The lifting carriage of a stacker crane is a welded frame whose tubes end open at the top. One piece should close them and tie them together.

Sizes are from the frame's middle and from the rear faces of its uprights.

- Two uprights, 80 mm wide, stand from 445 to 525 mm either side and run from 0 to 340 mm forward.
- A crossbar between them lies from 240 to 340 mm forward; a slimmer one from 70 to 110 mm. All tops are level.
- The mast reaches 25 mm forward of the datum and two hoist ropes rise at 55 mm. Mast, rollers and ropes need 250 mm either side of the middle.
- With the fork out, guide rollers push the top of the frame sideways with 11.5 kN, which both crossbars share.
- Two small lugs will be welded on top, 470 mm either side, 165 mm forward.
- 40 a year, indoors.

The mast and ropes pass through the rear of the frame, so the cap cannot be a full rectangle. It is a U, laser-cut in one piece from 8 mm S355.

A strip 100 mm deep covers the front crossbar over the whole 1,050 mm width. Two legs run back over the uprights to their rear faces. They are 160 mm wide, twice the uprights' width, and so also reach 80 mm over the ends of the slimmer crossbar. Their inner edges lie 365 mm from the middle, clear of everything on the mast.

Even if the strip took the whole side push, it would see 11.5 kN / (100 × 8) = 14 MPa. Two separate covers would close the uprights as well, but would not tie the corners. The corners are rounded to 8 mm. The cap is welded round, and the lugs go on the legs.

CAD program (build123d, mm):

```python
"""Frame cap.

X runs forward from the mast's middle, so the uprights' rear faces lie at X = 275. Y = 0 is the frame's middle.
"""

from functools import cache
from build123d import *

FRAME_X0 = 275
FRAME_X1 = 615
FRAME_Y = 525
CAP_T = 8
CAP_W = 160
UPRIGHT_W, UPRIGHT_WALL = 80, 4
FRAME_IN = FRAME_Y - UPRIGHT_W
PLUG_T = 4
CROSS_TUBES = {
    "Top crossbar": (565, 3667, 100, 250, 5, 2 * FRAME_IN), "Rear crossbar": (365, 3732, 40, 120, 4, 2 * FRAME_IN),
    "Lower crossbar": (545, 2815, 140, 220, 5, 2 * FRAME_IN), "End tie": (1665, 2685, 100, 80, 4, 2 * (FRAME_Y - PLUG_T)),
}


def outline(*corners, r=0):
    """A polygon in a sketch, with its corners rounded."""
    if sum(a[0] * b[1] - a[1] * b[0] for a, b in zip(corners, corners[1:] + corners[:1])) < 0:
        corners = corners[::-1]
    with BuildSketch(mode=Mode.PRIVATE) as shape:
        Polygon(*corners, align=None)
        if r:
            fillet(shape.vertices(), r)
    add(shape.sketch)


@cache
def make_frame_cap():
    inner = FRAME_X1 - CROSS_TUBES["Top crossbar"][2]
    half = [(inner, FRAME_Y - CAP_W), (FRAME_X0, FRAME_Y - CAP_W), (FRAME_X0, FRAME_Y), (FRAME_X1, FRAME_Y)]
    with BuildPart() as cap:
        with BuildSketch():
            outline(*half, *[(x, -y) for x, y in reversed(half)], r=2 * UPRIGHT_WALL)
        extrude(amount=CAP_T)
    return cap.part


result = make_frame_cap()
```
